- Job: press the top of a rubber flap evenly against a steel bar at the mouth of a mower deck. The flap stops thrown stones and lets grass through.
- Flap: 124 mm wide and 4 mm thick, with two M6 screw holes 70 mm apart, 12 mm below its top edge.
- Bar: flat behind the flap; its lower edge is 25 mm below the screws, and the flap must be free to swing below it.
- Load: stones hit the flap from behind, and tall grass pushes it back all day.
- Environment: wet grass and grit.
- Needed: 1,200 a year, four on each mower.

Two screw heads alone would pull through the rubber sooner or later, so the load has to be spread over the flap's full 124 mm. A flat strip does this. I cut it from 2 mm S235, which is stiff enough to press between screws 70 mm apart.

It is 22 mm high and centred on the screws. Its top edge then stays 1 mm below the flap's, and its lower edge 14 mm above the bar's, so it never hinders the swing. The corners are rounded to 3 mm, so that they don't cut the rubber. The holes are 6.6 mm. With no fold and no thread, it is one laser cut and a coat of black paint.

CAD program (build123d, mm):

```python
"""Flap strip."""

import math
from build123d import *

X, Y, Z = (1, 0, 0), (0, 1, 0), (0, 0, 1)
CUT = Mode.SUBTRACT
CLEAR = {3: 3.4, 4: 4.5, 5: 5.5, 6: 6.6, 8: 9, 10: 11, 12: 13}
FLAP = (124, 72, 4)
FLAP_HOLES = (-35, 35)
GUARD_T = 2


def at(point, z=Z, x=None):
    """A place whose z axis points along z."""
    return Location(Plane(point, x or (Y if abs(z[0]) > 0.99 else Vector(X) - Vector(z).normalized() * Vector(z).normalized().X), z))


def outline(points):
    """A face through (u, v) corners; a third number rounds that corner."""
    ends, edges = [], []
    for before, here, after in zip(points[-1:] + points, points, points[1:] + points[:1]):
        p, r = Vector(*here[:2]), here[2] if len(here) > 2 else 0
        a, b = (Vector(*before[:2]) - p).normalized(), (Vector(*after[:2]) - p).normalized()
        half = math.acos(max(-1, min(1, a.dot(b)))) / 2
        reach = r / math.tan(half)
        ends.append((p + a * reach, p + (a + b).normalized() * (r / math.sin(half) - r) if r else None, p + b * reach))
    for (start, middle, end), (following, _, _) in zip(ends, ends[1:] + ends[:1]):
        if middle is not None:
            edges.append(Edge.make_three_point_arc(start, middle, end))
        if (following - end).length > 1e-6:
            edges.append(Edge.make_line(end, following))
    return Face(Wire(edges))


def oblong(u, v, length, width, r):
    return outline([(u + a * length / 2, v + b * width / 2, r) for a, b in ((-1, -1), (1, -1), (1, 1), (-1, 1))])


def length_of(face, x0, x1, mode=Mode.ADD):
    """Extrudes an end view (y, z) from x0 to x1."""
    extrude(Plane.YZ.offset(x0) * face, x1 - x0, dir=X, mode=mode)


def holes(places, axis, d, reach=8):
    """Through holes in sheet."""
    with Locations(*[at(p, axis) for p in places]):
        Cylinder(d / 2, 2 * reach, mode=CUT)


with BuildPart() as clamp:
    length_of(oblong(0, 0, FLAP[0], 22, 3), 0, GUARD_T)
    holes([(0, y, 0) for y in FLAP_HOLES], X, CLEAR[6])

result = clamp.part
```
